A robot's touchscreen head, about 0.8 kg, stands on a column cut off at 40 degrees, and this part joins them and holds two cameras. On the slope, measured down from the head's centre, the column's end covers 8 to 55 mm, 35 mm to each side and from 49 mm on 68 mm, with M4 threads at 26 and 46 mm, 31 mm out. The head's flat back takes 3.5 mm tapping screws from below 22 mm above centre and 16 mm below it, 52 mm out; its sockets need a passage of 22 x 40 mm centred 18 mm above. A camera hangs underneath at 87 mm, with M3 screws 18 mm out. A second camera looks straight up from a level face that meets the head's back plane 41 mm above centre; its axis is 97 mm behind that line, with M3 screws on a 26 mm square. A cap above needs two 7.2 mm locating holes 16 mm behind that axis, 26 mm out. Users may push the screen's top edge, 101 mm above centre, with 50 N. 4,000 a year.

Two planes 40 degrees apart have to hold their angle, so one plate with one bend serves the head and both cameras: 4 mm S235, laser cut, bent and zinc plated.

The sloping part lies between column and head. Its screws into the column and the lower camera are countersunk, so the head's back rests flat on it. It is 124 mm wide where the head's screws need it, and narrows to a tongue for the lower camera. A 50 N push at the top edge acts 94 mm above the lower edge of the plugs' window, where 84 mm of the width is left: 4.7 N m on 224 mm³, or 21 MPa.

A 22 x 40 mm window passes the head's plugs.

Behind the bend a level arm, 68 mm wide, carries the upward camera and has the cap's two holes. One piece sets both, so the cap's opening stays centred on the lens.

CAD program (build123d, mm):

```python
"""Neck plate. x forward, y left, z up; the origin lies on the floor under the middle of the robot. HEAD_AT is the head's centre, with x down the slope and z out of the screen."""

import math
from build123d import *

SIDES = (1, -1)  # left, right
CLEAR = {3: 3.4, 4: 4.5, 5: 5.5, 6: 6.6, 10: 10.5}
COUNTERSINK = {3: 6.9, 4: 9.2}


def pair(*spots):
    """Each (x, y, ...) on the left, then on the right."""
    return [(x, side * y, *rest) for side in SIDES for x, y, *rest in spots]


STEREO_HOLES = [(0, 18), (0, -18)]
EYE_X = 14.5
CAP_PINS = pair((EYE_X - 16, 26))
CAP_PIN_HOLE = 7.2
TILT = 40
HEAD_AT = Location((162.4, 0, 1052), (0, TILT, 0))
HEAD_BACK = -30
PLATE_SCREWS = pair((-22, 52), (16, 52))
HEAD_WAY = (-18, 22, 40)
PLATE_T, PLATE_R, PLATE_HALF, PLATE_ARM, PLATE_BEND = 4, 6, 62, (-12, 34), -41  # neck plate
PLATE_FRONT, CHIN_TONGUE = 62, (95, 29)
MITRE_SCREWS = pair((26, 31), (46, 31))
CHIN_X = 87
ARM_Z = (HEAD_AT * Pos(PLATE_BEND, 0, HEAD_BACK)).position.Z  # top of the neck plate's level arm
CEILING_HOLES = pair((-13, 13), (13, 13))


def mirrored(half):
    return [*half, *((x, -y) for x, y in half[::-1])]


MITRE = HEAD_AT * Pos(0, 0, HEAD_BACK - PLATE_T)
PLATE_KNEE = (PLATE_R + PLATE_T) * math.tan(math.radians(TILT / 2))  # from the sharp corner to each end of the bend
ARM_AT = Pos(0, 0, ARM_Z)
ARM_END = (HEAD_AT * Pos(PLATE_BEND, 0, HEAD_BACK)).position.X - PLATE_KNEE
CEILING_SPOTS = [(EYE_X + x, y) for x, y in CEILING_HOLES]
CHIN_SPOTS = [(CHIN_X + x, y) for x, y in STEREO_HOLES]


def plate_slope():
    """The part of the neck plate that lies between column and head, in the head's x and y."""
    start = PLATE_BEND + PLATE_KNEE
    with BuildSketch() as slope:
        Polygon(*mirrored([(CHIN_TONGUE[0], CHIN_TONGUE[1]), (PLATE_FRONT, CHIN_TONGUE[1]), (PLATE_FRONT - 6, 42), (26, PLATE_HALF), (start + 9, PLATE_HALF), (start + 9, PLATE_ARM[1]), (start, PLATE_ARM[1])]), align=None)
        fillet([v for v in slope.vertices() if v.X > start + 1], 3)
        with Locations((HEAD_WAY[0], 0)):
            RectangleRounded(*HEAD_WAY[1:], 3, mode=Mode.SUBTRACT)
        with Locations(PLATE_SCREWS):
            Circle(CLEAR[4] / 2, mode=Mode.SUBTRACT)
    return slope.sketch


def plate_arm():
    """The level part that carries the ceiling camera and centres the cap, in the robot's x and y."""
    with BuildSketch() as arm:
        Polygon(*mirrored([(ARM_END, PLATE_ARM[1]), (PLATE_ARM[0], PLATE_ARM[1])]), align=None)
        fillet(arm.vertices().group_by(Axis.X)[0], 6)
        with Locations(CAP_PINS):
            Circle(CAP_PIN_HOLE / 2, mode=Mode.SUBTRACT)
        with Locations(CEILING_SPOTS):
            Circle(CLEAR[3] / 2, mode=Mode.SUBTRACT)
    return arm.sketch


with BuildPart() as plate:
    add(MITRE * extrude(plate_slope(), PLATE_T, dir=(0, 0, 1), mode=Mode.PRIVATE))
    add(ARM_AT * extrude(plate_arm(), PLATE_T, dir=(0, 0, -1), mode=Mode.PRIVATE))
    with BuildSketch(Plane.YZ.offset(ARM_END)):
        with Locations((0, ARM_Z - PLATE_T / 2)):
            Rectangle(2 * PLATE_ARM[1], PLATE_T)
    revolve(axis=Axis((ARM_END, 0, ARM_Z - PLATE_T - PLATE_R), (0, 1, 0)), revolution_arc=TILT)
    with Locations([MITRE * Pos(x, y, PLATE_T) for x, y in MITRE_SCREWS]):
        CounterSinkHole(CLEAR[4] / 2, COUNTERSINK[4] / 2, PLATE_T, 90)
    with Locations([MITRE * Pos(x, y, PLATE_T) for x, y in CHIN_SPOTS]):
        CounterSinkHole(CLEAR[3] / 2, COUNTERSINK[3] / 2, PLATE_T, 90)

result = plate.part
```
